Inside a robot's hollow forearm tube runs a plastic guide pipe, 34 mm in outside diameter, for the torch cable. It needs a support at each end of the tube, which has a 50 mm bore. The support must also shut the tube against dust and hold four motor leads clear of the pipe.

The leads pass on a 42 mm circle round the tube's axis, at 135°, 165°, 195° and 225°. The outer two are 6.5 mm thick, the inner two 5 mm. They have plugs on, so they cannot be threaded.

Pipe, leads and tube all turn together. The tube's end face is 54 mm in outside diameter at one end. At the other, the space beyond the face is a 56 mm bore, 7 mm deep. Expect oil mist and some grease. Twelve months' need is 240 pieces.

One soft plug can support, seal and guide the leads at once. NBR stands the oil mist, and moulding gives the stepped shape with its holes in one go.

The plug is 12 mm long and 50.6 mm in diameter for the 50 mm bore. Its hole is 33.4 mm for the 34 mm pipe. The rubber between them is thus 8.6 mm thick in an 8 mm gap, a squeeze of 7%, which holds the pipe central and keeps the plug in place.

A flange 54 mm in diameter and 2 mm thick stops it at the tube's face and fits the 56 mm bore at the other end.

The lead holes have the leads' own sizes. The 6.5 mm ones leave about 1 mm of rubber on either side, thin but backed by pipe and tube. Each is slit open when the leads are laid in. The mould parts across the flange, away from the sealing faces.

The model, in build123d:

```python
"""Liner bush. It is slit to each hole when the leads are laid in"""

import math
from typing import NamedTuple
from build123d import *

HERE = Location()
EDGE = 0.5


def circle_of(count, diameter, first=0, step=None):
    turns = [math.radians(first + k * (step or 360 / count)) for k in range(count)]
    return [(diameter / 2 * math.cos(a), diameter / 2 * math.sin(a)) for a in turns]


def oblong(x0, x1, y0, y1, radius=0):
    return [(x0, y0, radius), (x1, y0, radius), (x1, y1, radius), (x0, y1, radius)]


def outline(shape, inset=0):
    """A sketch from a diameter, or from corners (x, y, radius)."""
    with BuildSketch() as sketch:
        if isinstance(shape, (int, float)):
            Circle(shape / 2 - inset)
        else:
            points = [corner[:2] for corner in shape]
            area = sum(a[0] * b[1] - b[0] * a[1] for a, b in zip(points, points[1:] + points[:1]))
            Polygon(*points[::1 if area > 0 else -1], align=None)
            for x, y, radius in (corner for corner in shape if any(corner[2:])):
                fillet(sketch.vertices().sort_by_distance((x, y, 0))[0], radius)
            if inset:
                offset(amount=-inset, kind=Kind.INTERSECTION)
    return sketch.sketch


def pad(at, shape, height, draft=0, top=0, foot=0, inset=0):
    """An extrusion with draft, and with rounded top and foot edges."""
    with BuildPart() as part:
        extrude(outline(shape, inset), height, taper=draft)
        if top:
            fillet(part.edges().group_by(Axis.Z)[-1], top)
        if foot:
            fillet(part.edges().group_by(Axis.Z)[0], foot)
    return part.part.moved(at)


class Round(NamedTuple):
    """A turned shape: steps (diameter, from, to) along z, outside and inside; a fourth number ends a cone."""
    outer: list
    inner: list = ()
    edge: float = EDGE
    grooves: list = ()  # outside: (root diameter, from, to)

    def profile(self):
        """The half section as (radius, z), with its square outer corners chamfered."""
        ends = lambda steps: [p for d, z0, z1, *cone in steps for p in ((d / 2, z0), ((cone or [d])[0] / 2, z1))]
        inner = self.inner or [(0, self.outer[0][1], self.outer[-1][2])]
        ring = [Vector(p) for p in dict.fromkeys(ends(self.outer) + ends(inner)[::-1])]
        points = []
        for before, corner, after in zip(ring[-1:] + ring, ring, ring[1:] + ring[:1]):
            a, b = corner - before, after - corner
            size = min(self.edge, a.length / 2.5, b.length / 2.5)
            if corner.X > 0 and size >= 0.15 and a.normalized().cross(b.normalized()).Z > 0.99:
                points += [corner - a.normalized() * size, corner + b.normalized() * size]
            else:
                points.append(corner)
        return [(p.X, p.Y) for p in points]


def turned(shape, at=HERE):
    with BuildPart() as part:
        with BuildSketch(Plane.XZ):
            Polygon(*shape.profile(), align=None)
            for root, z0, z1 in shape.grooves:
                add(outline(oblong(root / 2, root, z0, z1)), mode=Mode.SUBTRACT)
        revolve(axis=Axis.Z)
    return part.part.moved(at)


POWER_LEAD = 6.5
ENCODER_LEAD = 5
TUBE_BORE = 50
LINER = (31, 34, 510)
BUSH_LENGTH, BUSH_FLANGE, BUSH_SQUEEZE = 12, (54, 2), 0.3
BUSH_WAYS = [(*spot, d) for spot, d in zip(circle_of(4, (LINER[1] + TUBE_BORE) / 2, 135, 30), (POWER_LEAD, ENCODER_LEAD, ENCODER_LEAD, POWER_LEAD))]

flange, thick = BUSH_FLANGE
with BuildPart() as bush:
    add(turned(Round([(TUBE_BORE + 2 * BUSH_SQUEEZE, -BUSH_LENGTH, 0), (flange, 0, thick)], [(LINER[1] - 2 * BUSH_SQUEEZE, -BUSH_LENGTH, thick)], 0.4)))
    add([pad(Pos(x, y, -BUSH_LENGTH), d, BUSH_LENGTH + thick) for x, y, d in BUSH_WAYS], mode=Mode.SUBTRACT)

result = bush.part
```
